Top cover of a steering servo, 20,000 a year. It holds the upper ends of the gear axes and hangs the servo in a model car, where it takes dust and knocks.

Heights are above its lower seam; x is from mid-length, and all axes lie on y = 0.

- The deck below is 35.0 x 15.1 mm, R1 corners. Its 0.8 mm high lip, 33.1 x 13.2 mm, enters the cover; its corners are cut away to 1.65 mm round each screw.
- Output at x = -7: bearing 6 x 10 x 2.5 mm from 8.9 up, 144 N radial; 5.9 mm spline above it. The horn needs everything above 12.5 clear.
- Output wheel: 12.7 mm diameter, from 5.5 to 8.6.
- Bushes with lower faces at 8.8: 3.0 x 2.0 mm at x = 0.95 (110 N), 2.5 x 1.4 mm at x = 8.0 (16 N).
- Axes true to 0.03 mm.
- Four thread-forming 1.6 mm screws at x ±15.8, y ±5.8 reach 5.9.
- Chassis sleeves of 4 mm at x ±21, y ±3.75; mounting face at 2.9.
- A label, 7.3 mm along x, 11.7 mm across and 0.15 mm thick, is glued into the top at x = 6.2.

The shape combines thin walls, bosses and mounting ears, so at 20,000 a year I mould it in PA6-GF30. Moulding alone does not place the seats to 0.03 mm. They are moulded with 0.2 mm of stock a side, then all three are finished in one set-up.

Walls are 0.9 mm at the seam, which leaves 0.05 mm round the deck's lip. Draft brings them in to 0.15 mm from the output wheel at its top edge.

The bearing seat is 9.97 mm for a light press. It is relieved above the inner ring, so only the outer ring touches. Above its 0.3 mm lead-in, the seat carries 144 / (10 x 2.2) = 7 MPa. The bush seats are blind, and a rib joins their bosses.

Screw pilots are 1.35 mm, opened to 1.8 mm for the first 2 mm, so threads form 2 mm away from the seam. The ears are 2 mm thick. Their holes taper with the mould and measure 4.03 mm at the narrow end.

CAD program (build123d, mm):

```python
"""Gear cover. Heights count from the servo's base, so the lower seam is at z = 17.3. With stock, the cover as moulded, before its seats are finished."""

import math
from collections import namedtuple
from build123d import *

LENGTH, WIDTH, HEIGHT, CORNER = 35.0, 15.1, 29.5, 1.0
Z_COVER = 17.3
SCREW_X, SCREW_Y = 15.8, 5.8
SCREW_HOLE = 1.8
SCREW_PILOT = 1.35
LEAD_IN = 0.3
EDGE_BREAK = 0.15
DRAFT = 1.0
LEAN = 2.0
GAP = 0.05
PRESS = 0.03
FLOAT = 0.1
COVER_WALL, COVER_POST = 0.9, 1.6
Z_EAR, EAR_T, EAR_SPAN = 20.2, 2.0, 48.5
MOUNT_X, MOUNT_Y, MOUNT_D, MOUNT_SLOT, MOUNT_BLEND = 42.0, 7.5, 4.1, 2.4, 2.0
Z_SHOULDER, Z_LEDGE, Z_ROOF = 25.9, 28.8, 29.1
LEDGE_X0, LEDGE_X1, LEDGE_STEP = -10.2, 9.1, 0.6
ROOF_X0, ROOF_X1, ROOF_W, ROOF_SLOPE = -14.2, 13.4, 13.0, 60
BOSS_D, SHAFT_HOLE = 11.8, 6.4
FRAME_X, FRAME_L, FRAME_RIM, FRAME_R = 6.2, 8.6, 0.55, 0.4
EDGE_ROUND = 0.2
PILOT_DEPTH, PILOT_ENTRY = 6.8, 2.0
PIN_CENTRES = 7.05
OUTPUT_CENTRES = 7.95
FACE_1 = 0.9
FACE_2 = 1.1
FACE_3 = 1.7
OUTPUT_FACE = 3.1
GEAR_GAP = 0.3
END_FLOAT = 0.2
Bush = namedtuple("Bush", "pin outside length")
PIN_PRESS = 0.01
BUSH_PRESS = 0.02
MID_PIN_HOLE = 1.5
END_PIN_HOLE = 1.2
END_PIN_SEAT = 1.2
MID_PIN_D, END_PIN_D = MID_PIN_HOLE + PIN_PRESS, END_PIN_HOLE + PIN_PRESS  # ground pins are sold in steps of 0.01
MID_BUSH, END_BUSH = Bush(MID_PIN_D, 3.0, 2.0), Bush(END_PIN_D, 2.5, 1.4)
X_OUT = -7.0
X_MID = X_OUT + OUTPUT_CENTRES
X_END = X_MID + PIN_CENTRES
Z_FLOOR = 16.2
HOOD_FLOOR = 0.6
Z_WHEEL_1 = Z_FLOOR + END_FLOAT
Z_HOOD = Z_WHEEL_1 + FACE_1 + GEAR_GAP
Z_END_PIN = Z_HOOD + HOOD_FLOOR
Z_GEAR_2 = Z_END_PIN + END_PIN_SEAT
Z_GEAR_3 = Z_GEAR_2 + FACE_2 + GEAR_GAP
Z_OUTPUT_WHEEL = Z_GEAR_3 + FACE_3 + GEAR_GAP
Z_GEAR_TOP = Z_OUTPUT_WHEEL + OUTPUT_FACE
Z_COLLAR, Z_BUSH = Z_GEAR_TOP + FLOAT, Z_GEAR_TOP + END_FLOAT
Z_UPPER = Z_COLLAR + END_FLOAT
Bearing = namedtuple("Bearing", "bore outside width")
UPPER = Bearing(6, 10, 2.5)
RING_T = 0.5
UP = (Align.CENTER, Align.CENTER, Align.MIN)


def level(z):
    return Plane.XY.offset(z)


def under(z):
    """A level seen from below, for what is drawn downward."""
    return Plane((0, 0, z), x_dir=(1, 0, 0), z_dir=(0, 0, -1))


def rise(length, degrees):
    return length * math.tan(math.radians(degrees))


def case_screws():
    return [(i * SCREW_X, j * SCREW_Y) for i in (-1, 1) for j in (-1, 1)]


def blind_seat(diameter, depth, lead_in, stock=0.0):
    """What is cut for a flat-floored seat, from its chamfered mouth on z = 0 downward; stock stays on its wall."""
    with BuildPart() as seat:
        with BuildSketch(Plane.XZ):
            Polygon((0, 0), (0, -depth), (diameter / 2 - stock, -depth), (diameter / 2 - stock, -lead_in - stock), (diameter / 2 + lead_in, 0), align=None)
        revolve(axis=Axis.Z)
    return seat.part


def corner_posts(radius):
    """The four corners of the case, each rounded about its screw."""
    side = 8
    with BuildSketch() as posts:
        with GridLocations(2 * (SCREW_X - radius) + side, 2 * (SCREW_Y - radius) + side, 2, 2):
            RectangleRounded(side, side, radius)
    return posts.sketch


def room_outline(wall, post):
    """The inside of a moulded layer: within its wall and between its corner posts."""
    with BuildSketch() as room:
        Rectangle(LENGTH - 2 * wall, WIDTH - 2 * wall)
        add(corner_posts(post), mode=Mode.SUBTRACT)
    return room.sketch


def side_outline(wall=0.0):
    """The gear cover from the side: shoulders, ramps and ledge."""
    end, top, shoulder = LENGTH / 2, Z_LEDGE - wall, Z_SHOULDER - wall
    with BuildSketch(Plane.XZ) as side:
        Polygon((-end, Z_COVER), (end, Z_COVER), (end, shoulder), (LEDGE_X1 - wall, top - LEDGE_STEP), (LEDGE_X1 - wall, top), (LEDGE_X0, top), (-end, shoulder), align=None)
    return side.sketch


def roof_block(top, wall=0.0):
    """The raised roof with its sloping ends, or with a wall the room under it."""
    with BuildPart() as roof:
        for z in (Z_SHOULDER - 1.5 * wall, top):
            with BuildSketch(level(z)), Locations(((ROOF_X0 + ROOF_X1) / 2, 0)):
                run = rise(Z_ROOF - z, 90 - ROOF_SLOPE) - wall / math.sin(math.radians(ROOF_SLOPE))
                Rectangle(ROOF_X1 - ROOF_X0 + 2 * run, ROOF_W + 2 * rise(Z_ROOF - z, LEAN) - 2 * wall)
        loft(ruled=True)
    return roof.part


def cover_room():
    """What the gear cover's core forms, before seats and bosses."""
    ceiling = Z_LEDGE - COVER_WALL
    with BuildPart() as headroom:
        extrude(side_outline(COVER_WALL), WIDTH, both=True)
        add(roof_block(ceiling, COVER_WALL))
    with BuildPart() as room:
        with BuildSketch(level(Z_COVER)):
            add(room_outline(COVER_WALL, COVER_POST))
        extrude(amount=Z_ROOF - Z_COVER, taper=DRAFT)
        add(headroom.part, mode=Mode.INTERSECT)
    return room.part


def ear_plate():
    """Both ears, each with two open mounting holes."""
    with BuildPart() as plate:
        with BuildSketch() as ears:
            RectangleRounded(EAR_SPAN, WIDTH, CORNER)
            with GridLocations(MOUNT_X, MOUNT_Y, 2, 2):
                Circle(MOUNT_D / 2 - rise(EAR_T / 2, LEAN), mode=Mode.SUBTRACT)
            with GridLocations(EAR_SPAN, MOUNT_Y, 2, 2):
                Rectangle(EAR_SPAN - MOUNT_X, MOUNT_SLOT - rise(EAR_T, LEAN), mode=Mode.SUBTRACT)
            fillet([v for v in ears.vertices() if MOUNT_X / 2 < abs(v.X) < EAR_SPAN / 2 - CORNER - 0.1], MOUNT_BLEND)
        extrude(amount=EAR_T, taper=LEAN)
        fillet(plate.edges().group_by(Axis.Z)[-1], EDGE_ROUND)
    return plate.part


stock = 0.0

ceiling, seat_top = Z_LEDGE - COVER_WALL, Z_UPPER + UPPER.width
with BuildPart() as roof:
    add(roof_block(Z_ROOF))
    fillet(roof.edges().filter_by_position(Axis.Z, Z_SHOULDER + GAP, HEIGHT), EDGE_ROUND)
with BuildPart() as cover:
    # Body with its edges rounded over shoulders and ledges, skirt, roof and ears
    with BuildSketch(level(Z_EAR)) as plan:
        RectangleRounded(LENGTH, WIDTH, CORNER)
    extrude(amount=Z_ROOF - Z_EAR, taper=LEAN)
    extrude(side_outline(), WIDTH, both=True, mode=Mode.INTERSECT)
    fillet([e for e in cover.edges().filter_by_position(Axis.Z, Z_SHOULDER, HEIGHT) if abs(e.center().Y) > ROOF_W / 2 or abs(e.center().X) > SCREW_X], EDGE_ROUND)
    extrude(plan.sketch, Z_COVER - Z_EAR)
    add(roof.part)
    with Locations(level(Z_EAR)):
        add(ear_plate())
    # Boss round the shaft, and the label's frame
    with BuildSketch(level(Z_ROOF - EDGE_ROUND)):
        with Locations((X_OUT, 0)):
            Circle(BOSS_D / 2)
        with Locations((FRAME_X, 0)):
            Rectangle(FRAME_L, ROOF_W + 2 * rise(EDGE_ROUND, LEAN))
    extrude(amount=HEIGHT - Z_ROOF + EDGE_ROUND, taper=LEAN)
    fillet(cover.edges().group_by(Axis.Z)[-1], EDGE_BREAK)
    with BuildSketch(under(HEIGHT)), Locations((FRAME_X, 0)):
        RectangleRounded(FRAME_L - 2 * FRAME_RIM, ROOF_W - 2 * FRAME_RIM, FRAME_R)
    extrude(amount=HEIGHT - Z_ROOF, taper=LEAN, mode=Mode.SUBTRACT)
    # Gear room with bearing housing and bush bosses
    add(cover_room(), mode=Mode.SUBTRACT)
    with BuildSketch(under(ceiling + FLOAT)), Locations((X_OUT, 0)):
        Circle(UPPER.outside / 2 + COVER_WALL)
    extrude(amount=ceiling + FLOAT - Z_UPPER, taper=DRAFT)
    with BuildSketch(under(ceiling + FLOAT)):
        for x, seat in ((X_MID, MID_BUSH), (X_END, END_BUSH)):
            with Locations((x, 0)):
                Circle(seat.outside / 2 + COVER_WALL)
        with Locations(((X_MID + X_END) / 2, 0)):
            Rectangle(X_END - X_MID, 2 * COVER_WALL)
    extrude(amount=ceiling + FLOAT - Z_UPPER, taper=DRAFT)
    # Shaft hole, and the bearing seat, relieved over the inner ring
    bore, relief = (UPPER.outside - PRESS) / 2, UPPER.outside / 2 - 1.5 * RING_T
    with BuildSketch(Plane.XZ), Locations((X_OUT, 0)):
        Polygon((0, Z_UPPER), (bore + FLOAT, Z_UPPER), (bore - stock, Z_UPPER + LEAD_IN * (1 + stock / FLOAT)), (bore - stock, seat_top),
                (relief, seat_top), (relief, seat_top + FLOAT), (SHAFT_HOLE / 2, seat_top + FLOAT), (SHAFT_HOLE / 2, HEIGHT), (0, HEIGHT), align=None)
    revolve(axis=Axis((X_OUT, 0, 0), (0, 0, 1)), mode=Mode.SUBTRACT)
    # Blind bush seats
    for x, seat in ((X_MID, MID_BUSH), (X_END, END_BUSH)):
        with Locations(under(Z_UPPER)), Locations((x, 0)):
            add(blind_seat(seat.outside - BUSH_PRESS, Z_BUSH + seat.length - Z_UPPER, EDGE_BREAK, stock), mode=Mode.SUBTRACT)
    # Stepped pilots for the case screws
    with Locations(level(Z_COVER)), Locations(*case_screws()):
        Cylinder(SCREW_HOLE / 2, PILOT_ENTRY, align=UP, mode=Mode.SUBTRACT)
        Cylinder(SCREW_PILOT / 2, PILOT_DEPTH, align=UP, mode=Mode.SUBTRACT)

result = cover.part
```
